The load deck of a lifting trolley hangs partly from two posts, and your bar joins the tops of these posts to the plate that the lift screw pushes up.

Take the bar's middle as the datum. The posts are 25 mm square tubes, centred 207.5 mm to each side, and end under the bar. The plate also lies under it; its two wings support the bar out to 70 mm from the middle. Corner gussets run from each post 35 mm inward along the underside. All of these are welded aluminium.

Allow for 600 N pulling down on one post, which covers a full load standing to that side. The lift moves slowly, indoors. We need five bars a year.

From the wing's edge to the post the bar is a cantilever of 207.5 - 70 = 137.5 mm, and it is welded at its root, where 6061 keeps only 115 MPa. I therefore take a 3 mm wall, for a good margin. A 25 x 25 x 3 tube has a section modulus of 1,735 mm³, so 600 N gives 48 MPa.

Twenty-five millimetres also matches the posts, which makes the welds straight runs along flush faces.

The bar is sawn to 456 mm, so it stands 8 mm past each post and leaves a ledge for the outer fillet weld. The open ends take standard plugs. The front wall has one 10 mm hole, 64 mm from the middle.

The model, in FreeCAD:

```python
"""Carriage bar."""

import FreeCAD as App
import Part
from FreeCAD import Vector

BAR_TUBE = (25, 25, 3)
TUBE_R = 1
BAR_L = 456
BAR_HOLE = (64, 10)


def holes(piece, face, places, d, depth):
    """Holes that go into the piece from a face."""
    for x, y in places:
        hole = Part.makeCylinder(d / 2, depth, Vector(x, y, -depth))
        piece = piece.cut(hole.transformed(face.toMatrix()))
    return piece


def tube(section, x0, x1):
    """A length of box tube along X."""
    w, h, wall = section
    length = x1 - x0
    outer = Part.makeBox(length, w, h, Vector(x0, -w / 2, -h / 2))
    corners = [e for e in outer.Edges if abs(e.BoundBox.XLength - length) < 0.01]
    outer = outer.makeFillet(TUBE_R, corners)
    inner = Part.makeBox(length, w - 2 * wall, h - 2 * wall,
                         Vector(x0, wall - w / 2, wall - h / 2))
    return outer.cut(inner)


def flank(section, side=1):
    return App.Placement(Vector(0, side * section[0] / 2, 0),
                         App.Rotation(Vector(1, 0, 0), -90 * side))


p = tube(BAR_TUBE, -BAR_L / 2, BAR_L / 2)
p = holes(p, flank(BAR_TUBE), [(BAR_HOLE[0], 0)], BAR_HOLE[1], BAR_TUBE[2] + 1)

result = p
Part.show(result)
```
